- Job: push a toy robot's head open as its arm rises. One works on each side, in plain view as part of the robot's limb, so it should look like a bent elbow.
- Datum: axis of a 2 mm steel pin in the arm. A 2 mm steel rod through the head lies parallel to it, 50.0 mm away.
- Each end turns freely; the swing against the arm is 47°.
- Axial room between neighbours: 3.7 mm at the rod, 3.8 mm at the pin.
- Worst load: 31 N of tension, when a child presses on the hands.
- No lubrication, dry rooms.
- 40,000 a year.

Two holes 50.0 mm apart set the function; the rest is strength and looks. I laser-cut the link from 2.5 mm plywood, which leaves 1.2 mm of side play at the rod, so it cannot bind.

The holes are 2.3 mm on 2 mm steel. The wood itself is the bearing: 31 N on 2 × 2.5 mm is about 6 MPa, and only while someone presses.

For the elbow I set the middle 8.4 mm off the line between the holes, a bend of about 37°. That offset turns tension into bending: 31 × 8.4 = 260 N mm. On a strip 12 mm wide this gives 4.3 MPa, plus 1 MPa of direct pull, so the width is ample. The ends are rounded at 6 mm about the holes. The outline is flat and has no handed features, so one piece serves both sides.

The model, in FreeCAD:

```python
"""Link."""

import math

import FreeCAD as App
import Part
from FreeCAD import Vector

T = 2.5  # three-ply basswood
RUN_D = 2.3
PIVOT = (-10, 56.5)
ROD = (13, 89.5)
ARM_DROOP = 5.5
LOBE = (-19, 9)
LINK_W, LINK_KNEE = 12, 8.4


def turned(point, degrees, about=(0, 0)):
    """A point of a sketch, turned about the origin and then shifted."""
    c, s = math.cos(math.radians(degrees)), math.sin(math.radians(degrees))
    return about[0] + point[0] * c - point[1] * s, about[1] + point[0] * s + point[1] * c


PIN = turned(LOBE, ARM_DROOP, PIVOT)
LINK_L = math.dist(PIN, ROD)

# centre line of the link, and the offsets square to its two legs
start = Vector(0, 0, 0)
knee = Vector(LINK_L / 2, LINK_KNEE, 0)
end = Vector(LINK_L, 0, 0)
r = LINK_W / 2
slope = math.atan2(LINK_KNEE, LINK_L / 2)
c, s = r * math.cos(slope), r * math.sin(slope)
left = Vector(-s, c, 0)
right = Vector(s, c, 0)
crotch = knee - Vector(0, r / math.cos(slope), 0)

outline = Part.Wire([
    Part.LineSegment(start + left, knee + left).toShape(),
    Part.Arc(knee + left, knee + Vector(0, r, 0), knee + right).toShape(),
    Part.LineSegment(knee + right, end + right).toShape(),
    Part.Arc(end + right, end + Vector(c, -s, 0), end - right).toShape(),
    Part.LineSegment(end - right, crotch).toShape(),
    Part.LineSegment(crotch, start - left).toShape(),
    Part.Arc(start - left, start + Vector(-c, -s, 0), start + left).toShape(),
])
link = Part.Face(outline).extrude(Vector(0, 0, T))
for centre in (start, end):
    link = link.cut(Part.makeCylinder(RUN_D / 2, T + 2, centre - Vector(0, 0, 1)))

result = link
Part.show(result)
```
